- Carries an optical encoder's code disc on the end of a servo motor's shaft, and runs in the encoder's own two bearings.
- Datum: the shaft's shoulder, 9.8 diameter. Beyond it stands a stub, 5.99 diameter and 9 long, with an M3 thread 7.5 deep in its end.
- Bearings 6800 (bore 10, width 5) lie at 0.5 to 5.5 and 6.5 to 11.5. They are glued on. Only the rear inner ring, 12.9 outside, may be touched at its rear face.
- A fixed lip with a 16.6 hole lies at 11.5 to 12.7.
- Glass disc: 33 outside, 12 bore, 0.6 thick, front face at 14.3. Light passes it outside radius 12. It is centred under a camera, then bonded.
- A fixed glass mask begins at 15.2, off the axis.
- 5000 rpm; the track must run true within a few micrometres.
- The hub must come off the shaft for service.
- 100,000 a year.

Everything depends on the journal, the bore and the disc's seat sharing one axis. The hub is therefore turned from 6061-T6 bar with all three cut in one chucking.

The journal is 9.98 mm, which leaves 0.02 mm for the glue. A 12.4 mm shoulder at 11.5 mm meets the rear inner ring without touching anything outside it, and passes through the fixed lip. Behind the lip a 19 mm flange carries the disc. It gives a wide ring for the bond and ends 2.5 mm short of the light.

The pilot is 11.6 mm, so the disc can be moved 0.2 mm each way while its track is centred. It ends flush with the disc.

The 6 mm bore is 9.7 mm deep, 0.7 more than the stub, so the hub seats on the shaft's shoulder and not on the stub's end. One M3 screw through the 5.2 mm floor draws it there and lets it go again.

The model, in FreeCAD:

```python
"""Encoder hub."""

import FreeCAD as App
import Part
from FreeCAD import Vector

CLEAR = {2: 2.4, 3: 3.4}
HUB_BORE = 6
STUB_LONG = 9
STUB_THREAD = 3
ENCODER_BEARING = (10, 19, 5)  # two 6800
BOND = 0.02  # play of their glued seats
SPACER = (18.9, 16.6, 1)  # between their outer rings
BOARD_AT = 115.5
SENSOR = (5, 1.1)
MASK = 0.4
DISC_GAP = 0.3  # to the mask
DISC = (33, 12, 0.6)
DISC_PLAY = 0.4  # on its pilot: room to centre the track
HUB_SHOULDER = (12.4, 1.7)  # diameter, length
HUB_FLANGE = (19, 1.1)
DISC_END = BOARD_AT - SENSOR[1] - MASK - DISC_GAP
DISC_AT = DISC_END - DISC[2]
LIP_AT = DISC_AT - HUB_FLANGE[1] - HUB_SHOULDER[1]  # the body's lip and the hub's shoulder both bear on the rear bearing here
ENCODER_BEARINGS_AT = (LIP_AT - 2 * ENCODER_BEARING[2] - SPACER[2], LIP_AT - ENCODER_BEARING[2])
STUB_AT = ENCODER_BEARINGS_AT[0] - 0.5
HUB_BORE_DEEP = STUB_LONG + 0.7


def outline(points):
    """A closed outline through (u, v)."""
    corners = [Vector(u, 0, v) for u, v in points]
    return Part.Face(Part.makePolygon(corners + corners[:1]))


def hub_profile():
    """Points along the outside of the encoder hub, from its front end."""
    journal, shoulder, flange, pilot = (ENCODER_BEARING[0] - BOND) / 2, HUB_SHOULDER[0] / 2, HUB_FLANGE[0] / 2, (DISC[1] - DISC_PLAY) / 2
    lip, seat, end = LIP_AT - STUB_AT, DISC_AT - STUB_AT, DISC_END - STUB_AT
    return [(journal - 0.3, 0), (journal, 0.3), (journal, lip), (shoulder, lip), (shoulder, seat - HUB_FLANGE[1]), (flange, seat - HUB_FLANGE[1]), (flange, seat), (pilot, seat), (pilot, end - 0.2), (pilot - 0.2, end)]


bore = [(CLEAR[STUB_THREAD] / 2, DISC_END - STUB_AT), (CLEAR[STUB_THREAD] / 2, HUB_BORE_DEEP), (HUB_BORE / 2, HUB_BORE_DEEP), (HUB_BORE / 2, 0.3), (HUB_BORE / 2 + 0.3, 0)]
hub = outline([*hub_profile(), *bore]).revolve(Vector(0, 0, 0), Vector(0, 0, 1), 360)

result = Part.makeSolid(hub.Shells[0])
Part.show(result)
```
